This upright carries the cart's arm on a vertical rail and hides the cylinder that balances it. Datum: the top of its foot plate, on the column's axis; y points to the arm.

The cylinder, 70 mm across and 1,260 long, hangs inside from a cap 1,610 up. The cap is held by M6 screws, front and rear, at x ±24, 10 below the top; they enter four tapped posts, 12 x 10 mm, that hang from the cap inside the tube. The rail's pad is welded to the front; 17 M8 rail screws pass through it on the centreline, from 238 up, every 80. A travel stop takes M8 at x 28, heights 111 and 143.

Air and oil units need M6 threads. Rear, x/height: ±25/168, -26/436, ±25/476, 25/864, 25/1301, 20/1398, 25/1553, 25/1583. Left, y -12: 772 and 828. Two 12 mm brackets for the cabinet are welded to the right face, at heights 670 to 865 and 1,483 to 1,678; they reach up to 260 behind the column.

The arm bends the column with up to 2 kN m, applied as high as 1,440. Lean must stay under 0.3 degrees. 25 a year.

Lean decides the section, and the cylinder decides its inside. Square tube of 100 x 100 x 8 mm has an 84 mm bore, which leaves 7 mm round the cylinder, and flat faces for the rail and the air units.

Its second moment is about 3.7 million mm⁴ through the screw holes. So 2 kN m over 1.44 m leans it by 0.0037 rad, or 0.21 degrees, and the stress reaches only about 35 MPa, at a corner 64 mm from the axis when the arm swings to a diagonal. Stiffness governs, so S235 does as well as a stronger steel, and it welds easily to foot and pad.

The tube is sawn to 1,610 mm. All holes are drilled after the pad is welded on, but before the cabinet's brackets are: these stand some 25 mm from the axes of four rear holes and would stop the drill chuck. The 8 mm wall takes M8 and M6 threads directly, so no nuts are needed inside, where the cylinder would block them. The cap's four holes are 6.6 mm clearance. Every hole lies on the flat of its face, clear of the 16 mm corner radii.

CAD program (OpenSCAD, mm):

```openscad
// Column.

$fn = 96;
eps = 0.01;

SIDES = [-1, 1];
CLEAR_6 = 6.6;
SHOULDER_Z = 1009;
LIFT_DOWN = 578;
FRAME_Z = 200;
DECK_T = 12;
DECK_Z = FRAME_Z + DECK_T;
// stock tube, with corners of two walls' radius
COLUMN = 100;
COLUMN_WALL = 8;
COLUMN_R = 16;
COLUMN_TOP = 1842;
FOOT_T = 20;
FOOT_Z = DECK_Z + FOOT_T;
GUIDE_Z = 420;
GUIDE_PITCH = 80;
GUIDE_SCREWS = [for (k = [0:16]) 50 + GUIDE_PITCH * k];
CAP_POST_X = 24;  // the posts stand on the tube's flats, clear of inside corners up to R12
CAP_SCREW_DROP = 10;
BUFFER_X = 28;
BUFFER_H = 15;
STOP_SCREWS = [30, 62];
SLED_Z = [-11, 271];
AIR = [COLUMN / 2, -COLUMN / 2, 1108];
AIR_BOX = [93, 138, 413];
AIR_FIXINGS = [[-25, -12], [-25, AIR_BOX[2] + 12]];
FILTER_SCREWS = [for (k = SIDES) [-12, 1032 + k * 28]];
OILER_SCREWS = [for (k = SIDES) [25, 1800 + k * 15]];
TUBE_CLIP_AT = [20, 1630];
OIL_PANEL_SCREWS = [for (x = SIDES, z = [400, 708]) [x * 25, z]];
MANIFOLD_AT = [36, 668];
MANIFOLD_EARS = 62;
MANIFOLD_SCREW = [MANIFOLD_AT[0] - MANIFOLD_EARS, MANIFOLD_AT[1]];

// rotations that point a drill along an axis
TO_BACK = [-90, 0, 0];   // +Y
TO_FRONT = [90, 0, 0];   // -Y
TO_RIGHT = [0, 90, 0];   // +X

module drill(d, spots, way, depth) {
    for (spot = spots)
        translate(spot) rotate(way) translate([0, 0, -eps])
            cylinder(d = d, h = depth + 2 * eps);
}

module rounded_square(w, h, r) {
    offset(r = r) square([w - 2 * r, h - 2 * r], center = true);
}

module box_section(w, h, wall, r) {
    difference() {
        rounded_square(w, h, r);
        rounded_square(w - 2 * wall, h - 2 * wall, r - wall);
    }
}

face = COLUMN / 2;
stop_top = SHOULDER_Z + SLED_Z[0] - LIFT_DOWN - BUFFER_H;
air = [for (p = AIR_FIXINGS) [AIR[0] + p[0], AIR[2] + p[1]]];
front_screws = concat(air, OILER_SCREWS, [TUBE_CLIP_AT], OIL_PANEL_SCREWS, [MANIFOLD_SCREW]);

module column() {
    difference() {
        linear_extrude(COLUMN_TOP - FOOT_Z)
            box_section(COLUMN, COLUMN, COLUMN_WALL, COLUMN_R);
        drill(8, [for (z = GUIDE_SCREWS) [0, face, GUIDE_Z + z - FOOT_Z]], TO_FRONT, COLUMN_WALL);
        drill(8, [for (z = STOP_SCREWS) [BUFFER_X, face, stop_top - z - FOOT_Z]], TO_FRONT, COLUMN_WALL);
        drill(6, [for (p = front_screws) [p[0], -face, p[1] - FOOT_Z]], TO_BACK, COLUMN_WALL);
        drill(CLEAR_6, [for (x = SIDES) [x * CAP_POST_X, -face, COLUMN_TOP - CAP_SCREW_DROP - FOOT_Z]], TO_BACK, COLUMN);
        drill(6, [for (p = FILTER_SCREWS) [-face, p[0], p[1] - FOOT_Z]], TO_RIGHT, COLUMN_WALL);
    }
}

column();
```
